We need 800,000 of these a year, to drive the rotors of a toy from small electric motors. The motor's shaft is 1.0 mm, with a straight knurl 1.08 mm over its ribs from 1.4 to 3.8 mm above the motor's face; the shaft ends at 4.3 mm. The mating nylon gear has 27 teeth of module 0.3, a 20° pressure angle and a profile shift of -0.3. It lies 6 mm away, between 1.4 and 3.6 mm above the motor's face, and floats 0.2 mm up and down. The part is fitted to the motor first, and then passes up with the shaft through a 5 mm hole in a floor 0.8 mm thick that rests on the motor. It turns at up to 27,600 rpm with peaks of 1.8 mN m, dry and open to dust, and must gear down about 2.1 to 1.

Centres of 6 mm at module 0.3 make 40 teeth in all, so this gear has 13, and the ratio is 2.08. Thirteen teeth at 20° would be undercut; a profile shift of +0.3 prevents that and matches the wheel's -0.3. The tip diameter is 4.6 mm, which passes the 5 mm hole.

Acetal runs dry against nylon with little wear, and injection moulding gives finished teeth. The peak tooth load is 1.8 / 1.95 = 0.9 N, about 4.6 MPa at the root over the wheel's 2.2 mm face.

The gear is 3 mm wide. Set 1.1 mm above the motor's face, it clears the floor by 0.3 mm and covers the wheel through its whole float.

The bore is 0.99 mm, so the knurl's ribs bite 0.09 mm into the plastic on diameter and carry the torque without a key. At least 1.1 mm of material remains between bore and tooth root. A 0.2 mm chamfer at each end of the bore starts the shaft, and lets either end go on first.

The part in OpenSCAD (millimetres):

```openscad
// Pinion.

$fn = 96;

MODULE = 0.3;
PINION_TEETH = 13;
PROFILE_SHIFT = 0.3;
BACKLASH = 0.09;
MOTOR_SHAFT_D = 1;
PINION_T = 3;
PINION_GRIP = 0.01;

bore = (MOTOR_SHAFT_D - PINION_GRIP) / 2;
chamfer = 0.2;
arc_steps = 16;
eps = 0.01;

function at(r, a) = r * [cos(a), sin(a)];

// Involute angle at radius r, in degrees.
function involute(base, r) =
    let (a = acos(min(base / r, 1)))
    tan(a) * 180 / PI - a;

// Points of the arc from p through q to r, without r itself.
function arc(p, q, r) =
    let (
        u = q - p,
        v = r - q,
        turn = atan2(u.x * v.y - u.y * v.x, u * v),
        chord = r - p,
        centre = (p + r) / 2 + [-chord.y, chord.x] / (2 * tan(turn)),
        d = p - centre
    )
    [for (i = [0 : arc_steps - 1])
        let (w = 2 * turn * i / arc_steps)
        centre + [d.x * cos(w) - d.y * sin(w), d.x * sin(w) + d.y * cos(w)]];

// Involute teeth of 20 degrees, one of them on +x.
module gear_outline(teeth, shift) {
    pitch = MODULE * teeth / 2;
    base = pitch * cos(20);
    tip = pitch + MODULE * (0.9 + shift);
    root = pitch - MODULE * (1.3 - shift);
    thickness = MODULE * (PI / 2 + 2 * shift * tan(20)) - BACKLASH / 2;
    start = max(base, root);
    middle = start + 0.4 * (tip - start);

    // Half the angle of a tooth at the start, middle and tip of its flank.
    half = [for (r = [start, middle, tip])
        thickness / (2 * pitch) * 180 / PI + involute(base, pitch) - involute(base, r)];

    polygon([for (k = [0 : teeth - 1])
        let (a = 360 * k / teeth, b = 360 * (k + 1) / teeth)
        each concat(
            arc(at(start, a - half[0]), at(middle, a - half[1]), at(tip, a - half[2])),
            [at(tip, a - half[2])],
            arc(at(tip, a + half[2]), at(middle, a + half[1]), at(start, a + half[0])),
            arc(at(start, a + half[0]), at(root, (a + b) / 2), at(start, b - half[0]))
        )]);
}

// Shaft bore, chamfered at both ends.
module shaft_bore() {
    rotate_extrude()
        polygon([
            [0, -eps],
            [bore + chamfer + eps, -eps],
            [bore, chamfer],
            [bore, PINION_T - chamfer],
            [bore + chamfer + eps, PINION_T + eps],
            [0, PINION_T + eps]
        ]);
}

difference() {
    linear_extrude(PINION_T)
        gear_outline(PINION_TEETH, PROFILE_SHIFT);
    shaft_bore();
}
```
